Design the back of the cradle in which a drilling mast slides. A rotary drive turns the cradle, mast and all, through 180°.

The rotation axis is the datum, with z up along the mast:

- Drive ring behind: face 300 mm across, eight M16 on a 250 circle, first one at 22.5°; 15 kNm at most.
- Two bars for the mast's guides stand in front, centred at y = ±151, 30 wide and 25 deep. The guides lie at z = -740 to -540, -300 to -100 and 270 to 470, each on four M12 threads, 50 apart, that go right through its bar.
- Lugs for the mast's lifting cylinder: pin at z = 845 and 120 in front of the ring's face, cylinder at y = -45, 57 kN at most.
- The outer faces of the guides are at y = ±167.
- The mass turns with the mast, so it should be low.
- Outdoor use, 25 a year.

This is a long back plate that must join one bolted ring to guides spread over 1.2 m. A single S355 plate, 20 thick, does it without a joint: 334 wide to match the guides, and 1,620 long, from -740 at the lowest guide to 880 above the cylinder's pin. Bars and lugs are welded on.

At 15 kNm the eight bolts carry 15,000 / (8 x 0.125) = 15 kN each if they share it evenly. I keep the plate whole from z = -205 to 210, so the ring's 300 mm face has full support; the 150 mm hole in the middle lies inside the ring's own opening.

Beyond that, the guides put little load on the centre line, because they stand near the edges. Four windows 170 wide, with 50 mm corners, take out about 23 kg. They leave a strip of 82 mm on each side, behind the guide bars.

The lifting cylinder is the exception: its 57 kN comes in at y = -45, above the top window, and goes round it through the strips. Its pin is 103 mm in front of the centroid of strip and bar, so it bends them with 57 x 0.103 = 5.9 kNm. By leverage the nearer side takes two thirds, 3.9 kNm. Strip and bar together have a section modulus of 12,700 mm³, which makes about 310 MPa, and 325 with the direct load. S355 of this thickness yields at 345 MPa, so it holds beside the top window, which must not grow wider.

It doesn't hold beside the next window down, which passes on the same load. There the guides' threads leave only 18 mm of the bar's 30, and a section modulus of 8,500 mm³: about 480 MPa with the direct load. So the cradle as drawn yields at the cylinder's limit. From z = 150 up, each bar must be 60 wide, with the extra 30 toward the middle. That gives 18,400 mm³ at the threads and about 225 MPa, for 7 kg more.

CAD program (CadQuery, mm):

```python
"""Cradle plate. Here the rotation axis is at z = 1000, and the drive ring's face at x = 500."""

import cadquery as cq

CLEAR = {3: 3.4, 4: 4.5, 6: 6.6, 8: 9, 10: 11, 12: 13.5, 16: 17.5, 20: 22}
DRIVE_H = 110
RING_PCD = 250
FACE_X = 365
FACE_T = 25
ROTATOR_Z = 1000
CRADLE_X = FACE_X + FACE_T + DRIVE_H
CRADLE_T = 20
CRADLE_BOTTOM = 260
CRADLE_TOP = 1880
GUIDE_OUT = 167


def face_at(z):
    """A workplane on the plate's ring side, centred at height z."""
    return cq.Workplane("YZ", origin=(CRADLE_X, 0, z))


def make_cradle_plate():
    plate = (
        face_at((CRADLE_BOTTOM + CRADLE_TOP) / 2)
        .rect(2 * GUIDE_OUT, CRADLE_TOP - CRADLE_BOTTOM)
        .extrude(CRADLE_T)
    )
    ring_holes = (
        face_at(ROTATOR_Z)
        .polarArray(RING_PCD / 2, 22.5, 360, 8)
        .circle(CLEAR[16] / 2)
        .extrude(CRADLE_T)
    )
    bore = face_at(ROTATOR_Z).circle(150 / 2).extrude(CRADLE_T)
    plate = plate.cut(ring_holes).cut(bore)
    for z, high in ((430, 230), (690, 210), (1320, 220), (1600, 240)):
        window = face_at(z).rect(170, high).extrude(CRADLE_T).edges("|X").fillet(50)
        plate = plate.cut(window)
    return plate


result = make_cradle_plate()
```
